Joins a robot's shoulder housing to the tube of its upper arm. Heights run from the housing's rim, positive toward the tube. Angles run clockwise, seen from the tube.

- Housing: 152 mm outside, with a 138 mm H7 socket 14 mm deep. Sixteen M4 × 12 countersunk screws come in radially at −6.4, at 15.25°, 33.75° and then every 22.5°. Each has 6.2 mm of its length in the housing.
- The joint is sealed by an O-ring of 1.5 mm cord in the socket; no leak past the screws.
- Tube: 118 mm outside, end face at 46, bored 111 mm for 26 mm. An axial slot for a 6 mm pin lies at 58.5 and 90°.
- Three wires with their terminals and plug pass through the middle.
- Loads: 433 N m, bending or twisting.
- 300 a year.

Everything here is round and on one axis, so it is turned from 6061 tube and then drilled in one jig, which ties the screw pattern to the pin.

- The spigot is 137.98 mm, 0.02 mm under its socket, so the radial screws can clamp it. It stops 0.3 mm short of the socket's floor; the 152 mm shoulder alone seats.
- The M4 threads are blind in a 10.5 mm wall, because they lie outside the O-ring's step at the spigot's end.
- A cone with 10 mm blends runs down to 118 mm.
- The plug is 110.8 mm and 25 mm long, with 0.1 mm a side for epoxy. A twist of 433 N m shears the bond by about 0.9 N/mm². Bending stresses the plug to about 12 N/mm².
- A reamed 6 mm hole takes the clocking pin. The 102 mm bore passes the wires easily.

CAD program (OpenSCAD, mm):

```openscad
// Upper arm flare.

$fn = 96;
eps = 0.1;

SOCKET_FIT = 0.02;  // how much smaller than its socket a module's spigot is, so that the radial screws clamp the two and friction carries the load
EDGE = 0.3;
CLOCKING = 4;  // one screw of each socket stands off its pitch, so that two modules join one way only
CORD_GROOVE = [1.15, 2.1];
PITCH = 0.7;
SUNK_UNDER = 0.1;

d = 152;  // across the seams
socket = [138, 14, 10.5];  // bore, depth, the spigot's wall
band = [1.1, 10.6, 0.7];  // land, width, depth
socket_screws = [16, 4, 12];  // count, thread, length

UPPER_TUBE = 118;
TUBE_WALL = 4;
TUBE_LAP = 25;
TUBE_GLUE = 0.2;  // on the diameter: the bond line
TUBE_BORING = 1;  // on the diameter: what is bored out of a tube's ends
TUBE_PIN = 6;  // one dowel in each plug clocks it, in a slot of the tube
TUBE_PIN_ANGLE = 270;
UPPER_FLARE = [12, 46];  // straight part and whole length of a flare
FLARE_BLEND = 10;
FLARE_RUN_OUT = 3;

bore = socket[0];
spigot_bore = bore - 2 * socket[2];
spigot_end = EDGE - socket[1];
step = bore - 2 * CORD_GROOVE[0];
straight = UPPER_FLARE[0];
length = UPPER_FLARE[1];
lap_bore = UPPER_TUBE - 2 * TUBE_WALL + TUBE_BORING;
plug = lap_bore - TUBE_GLUE;
inside = min(spigot_bore, UPPER_TUBE - 2 * TUBE_WALL - 8);

// Radius and height of each point of a turned section, from corners [diameter, z] or [diameter, z, chamfer].
function outline(corners) =
    let (n = len(corners), plain = [for (c = corners) [c[0] / 2, c[1]]])
    [for (k = [0 : n - 1])
        each len(corners[k]) == 2
            ? [plain[k]]
            : [for (other = [plain[(k + n - 1) % n], plain[(k + 1) % n]])
                plain[k] + (other - plain[k]) * corners[k][2] / norm(other - plain[k])]];

// Corners [diameter, z] along an arc about a centre at radius r and height z.
function blend(r, z, from, to, steps = 24) =
    [for (i = [0 : steps])
        let (a = from + (to - from) * i / steps)
        [2 * (r + FLARE_BLEND * cos(a)), z + FLARE_BLEND * sin(a)]];

// The flare's cone, with the corners at both its ends rounded.
slope = atan2((d - UPPER_TUBE) / 2, length - FLARE_RUN_OUT - straight);
tangent = FLARE_BLEND * tan(slope / 2);
flare_blends = concat(
    blend(d / 2 - FLARE_BLEND, straight - tangent, 0, slope),
    blend(UPPER_TUBE / 2 + FLARE_BLEND, length - FLARE_RUN_OUT + tangent, 180 + slope, 180)
);

// A spigot, a collar that flares down to the tube, and the plug that is bonded into the tube.
module tube_end() {
    rotate_extrude($fn = 360)
        polygon(outline([
            // From the spigot's bore round its end and the O-ring's step.
            [spigot_bore, spigot_end, EDGE],
            [step, spigot_end, EDGE],
            [step, spigot_end + CORD_GROOVE[1]],
            [bore - SOCKET_FIT, spigot_end + CORD_GROOVE[1], EDGE],
            [bore - SOCKET_FIT, 0],
            [d, 0, EDGE],
            each flare_blends,
            [UPPER_TUBE, length],
            [plug, length],
            [plug, length + TUBE_LAP, 1],
            [inside, length + TUBE_LAP, EDGE],
            [inside, length - 4 - FLARE_RUN_OUT],
            [spigot_bore, straight - 2]
        ]));
}

// A place on a round face, looking outward.
module radial(radius, angle, z) {
    rotate([0, 0, angle])
        translate([radius, 0, z])
            rotate([0, 90, 0])
                children();
}

// A blind tapped hole, drawn at the thread's outside.
module tapped_hole(thread, depth) {
    core = thread - PITCH;
    deep = depth + 2 * PITCH;
    rotate_extrude()
        polygon([
            [0, eps], [thread / 2, eps], [thread / 2, -depth],
            [core / 2, -depth], [core / 2, -deep], [0, -deep - 0.18 * core]
        ]);
}

// Radial threads for the socket. They lie outside the O-ring, and so are blind.
module spigot_holes() {
    count = socket_screws[0];
    wall = d / 2 - band[2] - SUNK_UNDER - bore / 2;
    for (k = [0 : count - 1])
        radial(bore / 2, -((k + 0.5) * 360 / count + (k == 0 ? CLOCKING : 0)), -(band[0] + band[1] / 2))
            tapped_hole(socket_screws[1], socket_screws[2] - wall + 1.5 * PITCH);
}

// The dowel's hole through the plug.
module pin_hole() {
    depth = (lap_bore - inside) / 2 + 0.5;
    radial(plug / 2, TUBE_PIN_ANGLE, length + TUBE_LAP / 2)
        translate([0, 0, -depth])
            cylinder(d = TUBE_PIN, h = depth + eps);
}

difference() {
    tube_end();
    spigot_holes();
    pin_hole();
}
```
